- Housing of a gravity tap. Origin: where the vertical bore crosses the horizontal inlet; container toward +y, angles anticlockwise from +x.
- Inlet: butts on a face at y = 53. A 16 mm nipple enters 9 mm, with a 16.5 mm bead. O-ring 15.54 x 2.62 mm.
- Captive nut: 25.8 mm bore, lip opening 23.6 mm, pulling toward +y at y = 36.
- Valve plug: 24 mm round thread, 5 mm lead, above z = 17. Spherical nose R7.5, centre z = −5.4 when shut. Same O-ring in a 16 mm groove at z = 10.2. Lifts 2.15 mm.
- Plug lever: shut at 195°, must stop at 350°. Its blade is 4 mm thick, starts 16.3 mm out, underside z = 22 when shut. Its first 2 mm are bevelled by 10°, to meet the stop squarely.
- Outlet: tubing of 15.9 mm bore, or an adapter shank tapering from 12.8 to 11.95 mm, with a 12.5 mm ring 10 mm up. Shelf level z = −31.
- 50 N at 40 mm on the lever; water, ethanol, bleach.
- 20,000 yearly.

Three bores meet here, so the part is moulded in PP, with two splits outside, a slide for the inlet, an unscrewing core for the barrel and a plain core from below for the spout, which is wider than the throat above it. No parting line crosses the seat or the O-rings' bores.

- **Seat:** a 90° cone over a 9.5 mm throat. The R7.5 nose touches it on a 10.6 mm circle.
- **Plug seal:** a plain bore of 20 mm, opening slightly upward, squeezes the ring about 17%.
- **Inlet:** a gland of 20.2 x 3.8 mm. The free ring is 20.8 mm across, so it sticks there when the tap is off.
- **Nut:** a 25.5 mm shoulder passes the nut's bore and catches its lip. A ramp leads up to it from the container's side.
- **Stop:** a lug on the barrel meets the blade at 350°, lapping it by about 1 mm.
- **Spout:** an 18.5 mm bead stretches the tubing 16%. Inside, the socket narrows from 13 to 12.15 mm, then opens to 12.3 mm for the adapter's ring. It ends at z = −27, 4 mm above the shelf.

The part in OpenSCAD (millimetres):

```openscad
// Spigot body.

$fn = 96;
eps = 0.01;

STEP_Y = -78;
BOSS_L = 20;
BORE_D = 11.5;
SNAP_D = 16.5;
TAP_Y = -151;
BARREL_D = 31.5;
BARREL_TOP = 32.5;
BARREL_FOOT_D = 26;
// for tubing of 5/8 in bore
SPOUT_D = 17.5;
BEAD_D = 18.5;
SPOUT_END = -27;
// takes the adapter
SOCKET_D = 13;
SOCKET_L = 13;
// the adapter's ring clicks through the waist into the recess
WAIST_D = 12.15;
WAIST_Z = 8.5;
RECESS_D = 12.3;
RECESS_Z = 9.8;
// 90 degree seat
CHAMBER_D = 20;
THROAT_D = 9.5;
SEAT_APEX = -16;
INLET_D = 23.4;
INLET_NECK_D = 17;
INLET_END = STEP_Y - BOSS_L - TAP_Y;
// smaller than the O-ring, which sticks in it
GLAND_D = 20.2;
GLAND_L = 3.8;
// the shoulder that the nut bears on
CATCH_D = 25.5;
CATCH_Y = 36;
// the lever's stop, a quarter round about x = LUG_X; one turn higher the blade passes over it
LUG_X = 9;
LUG_R = 8.6;
LUG_TOP = 28.8;
LUG_H = 5;
PLUG_D = 24;
PLUG_THREAD_Z = 18;
BLADE_X = 16.3;
BLADE_T = 4;
LEVER_SHUT = 195;
LEVER_SWING = 155;
BEVEL_L = 2;
LEVER_OPEN = LEVER_SHUT + LEVER_SWING;
STOP_Y = (BLADE_X + BEVEL_L) * sin(LEVER_OPEN) + BLADE_T / 2 * cos(LEVER_OPEN);
SHANK_L = 10.5;

// Arc of radius r in the outer corner b of a counterclockwise outline, between neighbours a and c
function rounded(a, b, c, r, steps = 12) =
    let (
        u = (a - b) / norm(a - b),
        v = (c - b) / norm(c - b),
        half = acos(u * v) / 2,
        centre = b + (u + v) / norm(u + v) * r / sin(half),
        from = b + u * r / tan(half) - centre,
        start = atan2(from[1], from[0])
    )
    [for (i = [0:steps])
        let (t = start + (180 - 2 * half) * i / steps)
        centre + r * [cos(t), sin(t)]];

// Adapter socket, seat, seal bore and thread
module barrel_bore() {
    chamber = CHAMBER_D / 2;
    throat = THROAT_D / 2;
    rotate_extrude()
        polygon([
            [0, SPOUT_END - eps],
            [SOCKET_D / 2, SPOUT_END - eps],
            [SOCKET_D / 2, SPOUT_END],
            [WAIST_D / 2, SPOUT_END + WAIST_Z],
            [RECESS_D / 2, SPOUT_END + RECESS_Z],
            [RECESS_D / 2, SPOUT_END + SHANK_L + 0.5],
            [WAIST_D / 2 - 0.2, SPOUT_END + SOCKET_L],
            [throat, SEAT_APEX + throat - 1],
            [throat, SEAT_APEX + throat],
            [chamber, SEAT_APEX + chamber],
            [chamber + 0.2, PLUG_THREAD_Z - 3.5],
            [PLUG_D / 2, PLUG_THREAD_Z - 1],
            [PLUG_D / 2, BARREL_TOP + eps],
            [0, BARREL_TOP + eps]
        ]);
}

// Passage, socket for the nipple and gland of the O-ring
module inlet_bore() {
    socket = SNAP_D / 2 + 0.1;
    gland = GLAND_D / 2;
    floor_y = INLET_END - GLAND_L;
    rotate([-90, 0, 0])
        rotate_extrude()
            polygon([
                [0, 0],
                [BORE_D / 2 - 0.2, 0],
                [BORE_D / 2, 17],
                [socket - 0.25, 22],
                [socket, floor_y],
                [gland, floor_y],
                [gland, INLET_END - 0.8],
                [gland + 0.45, INLET_END],
                [gland + 0.45, INLET_END + eps],
                [0, INLET_END + eps]
            ]);
}

// Beaded spout and barrel
module barrel() {
    spout = SPOUT_D / 2;
    neck = [spout, -12];
    foot = [BARREL_FOOT_D / 2, -8.5];
    shoulder = [BARREL_D / 2, BARREL_TOP - 4];
    rim = [BARREL_D / 2, BARREL_TOP];
    top = [0, BARREL_TOP];
    rotate_extrude()
        polygon(concat(
            [
                [0, SPOUT_END],
                [spout - 0.4, SPOUT_END],
                [BEAD_D / 2, SPOUT_END + 1.5],
                [BEAD_D / 2, SPOUT_END + 3],
                [spout - 0.2, SPOUT_END + 4.5],
                neck
            ],
            rounded(neck, foot, shoulder, 3),
            [shoulder],
            rounded(shoulder, rim, top, 1),
            [top]
        ));
}

// Inlet, with a ramp up to the nut's shoulder
module inlet() {
    inlet = INLET_D / 2;
    rotate([-90, 0, 0])
        rotate_extrude()
            polygon([
                [0, 0],
                [INLET_NECK_D / 2, 0],
                [INLET_NECK_D / 2, 16],
                [inlet, 21],
                [inlet, CATCH_Y],
                [CATCH_D / 2, CATCH_Y],
                [CATCH_D / 2, CATCH_Y + 1.5],
                [inlet, CATCH_Y + 5],
                [inlet, INLET_END],
                [0, INLET_END]
            ]);
}

// Lug that stops the lever, with a ramp behind it for putting the plug in
module lug() {
    translate([LUG_X, STOP_Y, LUG_TOP])
        rotate_extrude(angle = 90)
            polygon([
                [0, 0],
                [LUG_R - 0.4, 0],
                [LUG_R, -LUG_H],
                [LUG_R - 4, -2 * LUG_H],
                [0, -2 * LUG_H]
            ]);
}

difference() {
    union() {
        barrel();
        inlet();
        lug();
    }
    barrel_bore();
    inlet_bore();
}
```
